A 63 mm square opening in the left side of an aeroplane's fin gives access to the rudder's servo, and this part closes it and carries the servo, so that both come out together. From the opening's centre on the fin's middle plane, with x along the hinge, the skin's curved outside lies about 15 mm out, four 2.9 mm screws stand on a 69 mm square, the servo's lugs rest at x = 0 with holes on 48 x 10 mm, its 40 x 20 mm case is centred 1.5 mm toward the opening, and its 3 mm thick, 28 mm long arm swings 25° each way out through the part at x = 14 to 17 mm. A stalled servo gives 3 N·m, or 107 N at the arm's end; 200 are needed a year, for outdoor use.

One piece must follow a curved skin outside and hold a servo squarely inside. Powder printing in PA12 makes both at once and needs no mould at 200 a year. Paint protects it outdoors.

The cover is 78 mm square, so it laps the skin by 7.5 mm round the opening, where it is 1.5 mm thick and its four screws pass.

Two posts, each 10 x 8.2 mm, stand about 20 mm inward from the cover and take the servo's screws in 2.3 mm pilot holes. At stall each carries about 54 N sideways. The screws sit about 11 mm from the cover, so that is 0.6 N·m over 112 mm³, or some 5 MPa. The arm's offset from the posts adds about as much, and the sum is still well below what PA12 bears.

Under the posts the cover is thickened inward by 2 mm, to 3.5 mm, over a 61 mm square inside the opening, with its corners rounded to 4 mm, as the opening's are. The screws sit about 13 mm from the middle of this thickness, so each post bends it with 0.7 N·m. Round a post's foot, of about 5 mm radius, that is up to 700 / (2π x 5), or 22 N·mm per mm of edge. In 1.5 mm it would give 6 x 22 / 1.5², or some 59 MPa, even without the arm's offset, and PA12 breaks at about 48. In 3.5 mm it gives 11, and as much again from the arm's offset still leaves it well below 48. About 1 mm stays free to the servo's case, and 1 mm between the square and the opening's edge.

The arm passes through a slot of 6 x 34 mm, with 1.5 mm free on each side of it.

The part in build123d (millimetres):

```python
"""Rudder servo cover."""

import math
from bisect import bisect
from collections import namedtuple
from functools import cache
from itertools import accumulate
from build123d import *

CAP = 1.0
SEAM = 0.09  # each skin stops this short of a bonded butt seam
BOOM_ROWS = [
    (1030, 452, 1030, 274, 0.511, 2.2, 2, 2.45, 2.2, 0),
    (1058, 447, 1058, 276, 0.509, 2.1, 2, 2.4, 2.2, 0),
    (1110, 439, 1110, 279, 0.506, 2.05, 2, 2.4, 2.2, 0),
    (1210, 429, 1215, 281, 0.5, 2, 2, 2.4, 2.1, 0),
    (1320, 431, 1345, 276, 0.46, 2.1, 2, 2.5, 2, 0),
    (1420, 444, 1490, 263, 0.38, 2.5, 2, 3.2, 2, 1),
    (1490, 468, 1620, 246, 0.3, 3, 2, 5.5, 2, 6),
    (1540, 499, 1750, 215, 0.22, 3.2, 2, 8, 2, 14),
    (1580, 531, 1850, 290, 0.22, 3.2, 2, 8, 2, 18),
    (1613, 566, 1900, 425, 0.23, 3.2, 2, 8, 2, 20),
    (1637, 606, 1930, 545, 0.24, 3.2, 2, 8, 2, 20),
    (1643, 648, 1950, 648, 0.24, 3.2, 2, 8, 2, 20),
    (1641, 675, 1965, 695, 0.24, 3.2, 2, 8, 2, 20),
]
BOOM_WIDTHS = [(1000, 104), (1058, 96), (1110, 88), (1210, 72), (1400, 43), (1540, 24), (1620, 15), (1700, 6), (2000, 6)]
FIN_HALF, FIN_TAPER, FIN_EDGE = 16.5, 95, 3  # thickest half; length over which it tapers to the trailing edge's half
KEEL_Y, KEEL_Z, FIN_TOP, RAKE, RUDDER_FOOT_Z = 1652, 250, 648, 29.4, 398
SPAN = 2900
ROOT_X = 150
PANEL = SPAN / 2 - ROOT_X
ROOT_CHORD, TIP_CHORD, TIP_SWEEP = 462, 340, 44
CAMBER, ROOT_THICK, TIP_THICK, WING_EDGE = 0.032, 0.15, 0.11, 2.8  # near NACA 3415 to 3411
TAIL_HALF = 433
TAIL_LE, TAIL_THICK, TAIL_RUNOUT = (175, 125), (29, 22), 84  # ahead of the hinge and thickness, at the centre and at the tip; where the section would end
Surface = namedtuple("Surface", "radius chord ends tabs link rod servo_z frame_z throw room")
AILERON = Surface((11.5, 7.5), (68, 53), ((1.1, 0), (770, 0)), (40, None, 510, 735), 305, 95, -2.2, -6, 20, 2)
ELEVATOR = Surface((10, 10), (65, 65), ((30, RAKE), (TAIL_HALF - CAP - SEAM, 0)), (75, None, 400), 206, 75, -1.6, -5, 25, 0.8)
RUDDER = Surface((10, 10), (65, 65), ((0, RAKE), (288, 34)), (None, 150, 260), 52, 64, -1.5, -4.5, 25, 0.8)
AILERON_FROM = (440, 364)
AILERON_TO = (1210, 335)
AILERON_Z = 5.8
COVER = 78
COVER_T = 1.5
PAD, PAD_T = 61, 3.5  # the cover is thicker inside the opening, where the posts bend it
COVER_SCREWS = 69
SERVO_SIZE = (40, 20, 37)
SERVO_AXIS = 10
SERVO_LUGS = 54
SERVO_HOLES = (48, 10)
ARM_TOP = 17
ARM_T = 3
BALL_WIDTH = 7
LINK_PLANE = ARM_TOP + BALL_WIDTH / 2  # above the underside of the servo's lugs


def sin(degrees):
    return math.sin(math.radians(degrees))


def cos(degrees):
    return math.cos(math.radians(degrees))


def tan(degrees):
    return math.tan(math.radians(degrees))


def heading(start, end):
    return math.degrees(math.atan2(end[1] - start[1], end[0] - start[0]))


def mix(a, b, share):
    return a + (b - a) * share


AILERON_HINGE = Pos(*AILERON_FROM, AILERON_Z) * Rot(0, 0, heading(AILERON_FROM, AILERON_TO))  # in the wing's frame
RUDDER_HINGE = Plane((0, KEEL_Y + (RUDDER_FOOT_Z - KEEL_Z) * tan(RAKE) - RUDDER.chord[0] / cos(RAKE), RUDDER_FOOT_Z), (0, sin(RAKE), cos(RAKE)), (-1, 0, 0)).location


def ease(value, start, end):
    t = min(max((value - start) / (end - start), 0), 1)
    return t * t * (3 - 2 * t)


def fair(rows, knots):
    """A function that runs smoothly through the rows, which stand at the knots."""
    steps = [b - a for a, b in zip(knots, knots[1:])]
    rates = [[(v - u) / h for u, v in zip(a, b)] for a, b, h in zip(rows, rows[1:], steps)]
    inner = [[(p * k + q * h) / (h + k) if p * q else 0 for p, q in zip(a, b)] for a, b, h, k in zip(rates, rates[1:], steps, steps[1:])]
    slopes = [rates[0], *inner, rates[-1]]

    def row(s):
        k = min(max(bisect(knots, s) - 1, 0), len(steps) - 1)
        t, h = (s - knots[k]) / steps[k], steps[k]
        return [(1 + 2 * t) * (1 - t) ** 2 * a + t * (1 - t) ** 2 * h * p + t * t * (3 - 2 * t) * b + t * t * (t - 1) * h * q
                for a, b, p, q in zip(rows[k], rows[k + 1], slopes[k], slopes[k + 1])]
    return row


def oval(angle, above, below):
    """Across and up, -1 to 1, on a section that is fuller than an ellipse; the angle runs from the top."""
    across, up = sin(angle), cos(angle)
    side, crown = above if up > 0 else below
    r = 1.2
    for _ in range(12):
        p, q = abs(r * up) ** side, abs(r * across) ** crown
        r -= r * (p + q - 1) / (side * p + crown * q)
    return r * across, r * up


BOOM_KNOTS = [0, *accumulate(math.dist(a[:2], b[:2]) + math.dist(a[2:4], b[2:4]) for a, b in zip(BOOM_ROWS, BOOM_ROWS[1:]))]
boom_row = fair(BOOM_ROWS, BOOM_KNOTS)
boom_width = fair(BOOM_WIDTHS, [row[0] for row in BOOM_WIDTHS])


def boom_point(s, angle):
    top_y, top_z, low_y, low_z, widest, *full, sink = boom_row(s)
    across, up = oval(angle, full[:2], full[2:])
    t = widest - up * (widest if up > 0 else 1 - widest)
    y, z = mix(top_y, low_y, t), mix(top_z, low_z, t)
    ahead = (KEEL_Y - y) * cos(RAKE) + (z - KEEL_Z) * sin(RAKE)
    fin = FIN_EDGE + (FIN_HALF - FIN_EDGE) * math.tanh(ahead / FIN_TAPER) * mix(1, 0.85, ease(z, 450, FIN_TOP + 50))
    boom = (1 - ease(y, 1110, 1420) * ease(z, 345, 470)) * (1 - ease(y, 1500, 1680))
    return Vector((mix(fin, boom_width(y)[1], boom) + sink * t) * across - sink * t, y, z)


def outward(point, s, angle):
    along, around = point(s + 0.5, angle) - point(s - 0.5, angle), point(s, angle + 0.2) - point(s, angle - 0.2)
    return around.cross(along).normalized()


def hull(point, start, end, count, inset, arc=(-180, 180), back=None, step=5.625):
    """The solid through evenly spaced sections of a surface, moved inward along its normal by inset.
    A section that is only an arc is closed by straight lines that run back from its ends."""
    wires, steps = [], round((arc[1] - arc[0]) / step)
    for i in range(count):
        s, points = mix(start, end, i / (count - 1)), []
        axis = (point(s, 0) - point(s, 180)).cross(Vector(1, 0, 0)).normalized()
        for k in range(steps + bool(back)):
            way = outward(point, s, arc[0] + k * step)
            if i in (0, count - 1):  # the end sections stay flat
                way -= axis * way.dot(axis)
            points.append(point(s, arc[0] + k * step) - way * inset)
        edges = [Edge.make_spline(points, periodic=not back, parameters=list(range(steps + 1)))]
        if back:
            corners = [points[-1], points[-1] + Vector(back), points[0] + Vector(back), points[0]]
            edges += [Edge.make_line(a, b) for a, b in zip(corners, corners[1:])]
        wires.append(Wire(edges))
    return Solid.make_loft(wires)


LEFT_HALF = dict(arc=(-11.25, 191.25), back=(-40, 0, 0))


@cache
def boom_body(inset=0.0):
    """The left half of boom and fin."""
    return hull(boom_point, 0, BOOM_KNOTS[-1], 44, inset, **LEFT_HALF)


def naca(share):
    """Half thickness of a four-digit NACA section, for a thickness of 1."""
    return 5 * (0.2969 * math.sqrt(share) - 0.126 * share - 0.3516 * share**2 + 0.2843 * share**3 - 0.1036 * share**4)


def foil(x, lead, chord, camber, thick, edge, inset, sag=None, count=20):
    """A wing section at x, moved inward by inset. One that sags toward its trailing edge ends there in a round."""
    def point(u):
        share = u * u
        rise = camber * chord * (1 - ((share - 0.4) / (0.4 if share < 0.4 else 0.6)) ** 2) - (sag or 0) * share
        return Vector(x, lead + chord * share, rise + math.copysign(thick * naca(share) + edge / 2 * share, u))

    points = []
    for k in range(-count, count + 1):
        u = -math.copysign(abs(k / count) ** 1.15, k)
        way = (point(u + 1e-4) - point(u - 1e-4)).normalized()
        points.append(point(u) + Vector(0, way.Z, -way.Y) * inset)
    if sag is not None:
        trail = Edge.make_three_point_arc(points[-1], (x, lead + chord + 0.85 * edge / 2 - inset, -sag), points[0])
    else:
        trail = Edge.make_line(points[-1], points[0])
    return Wire([Edge.make_spline(points, parameters=list(range(len(points)))), trail])


def wing_chord(x):
    """Leading edge and chord at a station."""
    return TIP_SWEEP * x / PANEL, mix(ROOT_CHORD, TIP_CHORD, x / PANEL)


@cache
def wing_body(inset=0.0):
    thick = lambda x: mix(ROOT_THICK * ROOT_CHORD, TIP_THICK * TIP_CHORD, x / PANEL)
    return Solid.make_loft([foil(x, *wing_chord(x), CAMBER, thick(x), WING_EDGE, inset) for x in (-20, PANEL + 30)], ruled=True)


@cache
def tail_body(inset=0.0):
    rows = [(x, mix(*TAIL_LE, x / TAIL_HALF), mix(*TAIL_THICK, x / TAIL_HALF)) for x in (-5, TAIL_HALF + 20)]
    return Solid.make_loft([foil(x, -lead, lead + TAIL_RUNOUT, 0, thick, 4, inset) for x, lead, thick in rows], ruled=True)


def box(x, y, z):
    """A block between the given pairs of limits."""
    return Solid.make_box(abs(x[1] - x[0]), abs(y[1] - y[0]), abs(z[1] - z[0]), Plane(origin=(min(x), min(y), min(z))))


def rod(place, d, start, end):
    """A cylinder on the z axis of a place."""
    return place * Solid.make_cylinder(d / 2, abs(end - start), Plane(origin=(0, 0, min(start, end))))


def seat(body, start, way):
    """The place on a body's surface that a ray meets first; its z points out of the body."""
    hits = [(point, normal) for point, normal in body.find_intersection_points(Axis(start, way)) if (point - Vector(start)).dot(Vector(way)) > 0]
    point, normal = min(hits, key=lambda hit: (hit[0] - Vector(start)).length)
    side = Vector(0, 1, 0).cross(normal)
    return Plane(point, side, normal).location


def corners(size):
    return [(i * size[0] / 2, k * size[1] / 2) for k in (-1, 1) for i in (-1, 1)]


def servo_y(surface):
    return -math.sqrt(surface.rod**2 - surface.servo_z**2)


def bay_centre(surface):
    return Pos(surface.link - LINK_PLANE, servo_y(surface) - SERVO_SIZE[0] / 2 + SERVO_AXIS)


def host(surface, inset):
    """The wing, tailplane or fin that carries a surface, as seen from the middle of its servo bay."""
    body = {AILERON: lambda: AILERON_HINGE.inverse() * wing_body(inset), ELEVATOR: lambda: tail_body(inset), RUDDER: lambda: RUDDER_HINGE.inverse() * boom_body(inset)}
    return bay_centre(surface).inverse() * body[surface]()


@cache
def cover_seats(surface):
    outside = host(surface, -COVER_T - 0.05)
    return [Pos(x, y, seat(outside, (x, y, -80), (0, 0, 1)).position.Z - 0.7) * Rot(180, 0, 0) for x, y in corners((COVER_SCREWS, COVER_SCREWS))]


@cache
def servo_cover(surface):
    """It follows the skin, and carries the servo on two posts."""
    with BuildPart() as posts:
        add([box((-10, 0), (side * (SERVO_SIZE[0] / 2 + 0.3), side * (SERVO_LUGS / 2 + 1.5)), (-40, surface.servo_z + 9)) for side in (1, -1)])
    with BuildPart() as pad:
        with BuildSketch():
            RectangleRounded(PAD, PAD, 4)
        extrude(amount=-40)
        add(host(surface, PAD_T - COVER_T - 0.05), mode=Mode.SUBTRACT)
    with BuildPart() as cover:
        with BuildSketch():
            RectangleRounded(COVER, COVER, 5)
        extrude(amount=-40)
        add(posts.part)
        add(host(surface, -COVER_T - 0.05), mode=Mode.INTERSECT)
        add(host(surface, -0.05) - posts.part - pad.part, mode=Mode.SUBTRACT)
        add([rod(place, 7, -1.4, 0) for place in cover_seats(surface)])
        add([rod(place, 3.2, -4, 1) for place in cover_seats(surface)], mode=Mode.SUBTRACT)
        add([rod(Plane.YZ.location * Pos(y, surface.servo_z + z), 2.3, -11, 1) for y, z in corners(SERVO_HOLES)], mode=Mode.SUBTRACT)
        with BuildSketch():  # slot for the arm
            with Locations((ARM_TOP - ARM_T / 2, SERVO_SIZE[0] / 2 - SERVO_AXIS - 1)):
                RectangleRounded(ARM_T + 3, 34, 2)
        extrude(amount=-40, mode=Mode.SUBTRACT)
    return cover.part


result = servo_cover(RUDDER)
```
